A toothed belt, HTD 3 mm pitch and 6 mm wide, tilts a robot head. Its 16-tooth driving wheel must turn five times for each turn of the head, and a rim on that wheel already keeps the belt from leaving outward.

The driven wheel sits on a Ø10 mm shaft with a 3 × 3 × 8 mm key sunk 1.8 mm. It is clamped by an end washer against a bearing's inner ring, Ø13.8 mm outside and 8.5 mm further in. The bearing's Ø30 mm housing boss is flush with that ring and stands still. The belt runs 2 to 8 mm outside that ring. The wheel's outer face also carries a microphone mount, in line with the key, with two M3 threads 9 mm apart on a line 17 mm from the axis. The mount's Ø5.5 mm hole, 27.5 mm from the axis, goes on through the wheel to pass the microphone's plug, 2.9 × 2.8 mm. Peak torque is 3.5 N·m. Indoor use, one a year.

Five to one from 16 teeth means 80 teeth, which at 3 mm pitch gives a wheel of Ø75.6 mm. The peak belt pull is then 3.5/0.0382 = 92 N.

I turn it from 6061-T6 as a plain 8 mm disc and mill the round tooth grooves with the blank indexed. The toothed face is 7 mm wide for the 6 mm belt. The last millimetre, on the inner side, is a Ø78 rim. The outer side stays open, so the belt slips on with the wheel in place.

A Ø12.5 boss, 0.5 mm high, touches only the bearing's inner ring and holds the disc off the fixed housing boss.

The key is the most loaded spot. At 5 mm radius it takes 700 N on about 5 × 1.2 mm, or 117 MPa, under half the alloy's yield.

The microphone mount's screws are countersunk from behind, so nothing stands out towards the fixed boss. A plain hole passes the plug.

The model, in CadQuery:

```python
"""Tilt pulley.

The origin lies on the axis in the outer face, with +z outward and +x toward key and microphone mount; the bearing's inner ring is at z = -8.5.
"""

import cadquery as cq

BOTH = (-1, 1)

CLEAR = {2: 2.4, 3: 3.4, 4: 4.5, 5: 5.5}
SUNK_HEAD = 2.24  # ISO 10642 head over the thread's diameter
LEAD = 0.4  # lead-in of bores, spigots and shaft ends
TILT_BEARING = (10, 22, 6)  # 6900
BOSS_Y = 33
SPACER_D = 12.5
BELT_PITCH = 3
CORD = 0.38
PULLEY_TEETH, GROOVE_D, GROOVE_DEPTH, TIP_ROUND, TOOTH_FACE = 80, 1.9, 1.2, 0.3, 7
GROOVE_SINK = GROOVE_DEPTH - GROOVE_D / 2
PULLEY_R = round(PULLEY_TEETH * BELT_PITCH / 6.2832 - CORD, 2)
PULLEY_Y, PULLEY_T, PULLEY_RIM_D = 41.5, 8, 78
KEY_W = 3
KEYWAY = 1.4
CLEVIS_SCREWS = [(17, s * 4.5) for s in BOTH]
EAR_WIRE_X = 27.5
EAR_WIRE_D = 5.5


def belt_wheel(tip_r, count):
    """The outline of an HTD wheel: round grooves between rounded tips."""
    return (
        cq.Sketch()
        .circle(tip_r)
        .parray(tip_r - GROOVE_SINK, 0, 360, count)
        .circle(GROOVE_D / 2, mode="s")
        .reset()
        .vertices()
        .fillet(TIP_ROUND)
        .reset()
    )


TILT_R = TILT_BEARING[0] / 2
BOSS_END = BOSS_Y - PULLEY_Y

rim = cq.Workplane("XY", origin=(0, 0, -PULLEY_T)).circle(PULLEY_RIM_D / 2).extrude(PULLEY_T - TOOTH_FACE)
boss = cq.Workplane("XY", origin=(0, 0, BOSS_END)).circle(SPACER_D / 2).extrude(-PULLEY_T - BOSS_END)

pulley = (
    cq.Workplane("XY")
    .placeSketch(belt_wheel(PULLEY_R, PULLEY_TEETH))
    .extrude(-TOOTH_FACE)
    .union(rim)
    .union(boss)
    .pushPoints([(0, 0)])
    .hole(TILT_BEARING[0])
)
pulley = (
    pulley.edges("%CIRCLE")
    .filter(lambda e: abs(e.radius() - TILT_R) < 1e-3)
    .chamfer(LEAD)
)

# The keyway, and the holes for the microphone mount's screws and for the plug.
keyway = cq.Workplane("XY", origin=(0, 0, BOSS_END)).box(
    TILT_R + KEYWAY, KEY_W, -BOSS_END, centered=(False, True, False)
)
inner_face = cq.Workplane(cq.Plane(origin=(0, 0, -PULLEY_T), xDir=(1, 0, 0), normal=(0, 0, -1)))
pulley = (
    pulley.cut(keyway)
    .copyWorkplane(inner_face)
    .pushPoints(CLEVIS_SCREWS)
    .cskHole(CLEAR[3], SUNK_HEAD * 3, 90)
    .pushPoints([(EAR_WIRE_X, 0)])
    .hole(EAR_WIRE_D)
)

result = pulley
```
